When a drive cage's carrying lever stands upright, a heel on each of its hubs must meet a firm stop. This part is that stop, one on each side of the cage.

- It sits in the cage's 1 mm steel wall, 8.7 mm from the lever's pivot.
- The heel begins 1.0 mm out from the wall. Another part of the lever sweeps past 3.9 mm out.
- Inside the wall, a drive may come within 1.3 mm of the inner face.
- Load: 30 N at the grip, 52 mm from the pivot, comes to about 90 N across each stop.
- Required: 40,000 a year.

A plain headed pin is enough. The body is 5 mm across and stands 2.4 mm out, so the heel bears on it over 1.1 mm, up to the chamfer, and the sweeping part of the lever clears it by 1.5 mm.

The tail is 2.5 mm across and staked inside the wall to a cone 0.4 mm high, which leaves 0.9 mm to the drive. The load acts 1.6 mm from the wall, so the tail sees 90 x 1.6 / 1.53 = 94 MPa. The wide shoulder on the wall takes part of that.

C10C wire is soft enough to head and to stake. Zinc plating protects it.

CAD program (CadQuery, mm):

```python
"""Stop pin."""

import cadquery as cq

T = 1
STOP_PIN_D = 5
STOP_PIN_L = 2.4
STUD_TAIL = 2.5
STAKE_RIM = 0.7
STAKE_H = 0.4


def turned(*profile):
    """Solid from its outline (radius, z) about z."""
    return cq.Workplane("XZ").polyline(profile).close().revolve(360, (0, 0), (0, 1))


def tail(d, staked, core=0, high=STAKE_H):
    """Outline of a pin's tail through the sheet, under z = 0: staked over round a core that stays as it is, or as it is headed, with the same volume."""
    r, rim = d / 2, d / 2 + STAKE_RIM
    if staked:
        return [(0, -T - high), (r, -T - high), (rim, -T), (r, -T), (r, 0)]
    length = T + high * ((rim**2 + rim * r + r**2) / 3 - core**2 / 4) / (r**2 - core**2 / 4)
    return [(0, -length), (r, -length), (r, 0)]


def body(d, length):
    """Outline of a plain pin or head, over z = 0."""
    return [(d / 2, 0), (d / 2, length - 0.3), (d / 2 - 0.3, length), (0, length)]


def stop_pin_profile(staked=True):
    return tail(STUD_TAIL, staked) + body(STOP_PIN_D, STOP_PIN_L)


result = turned(*stop_pin_profile())
```
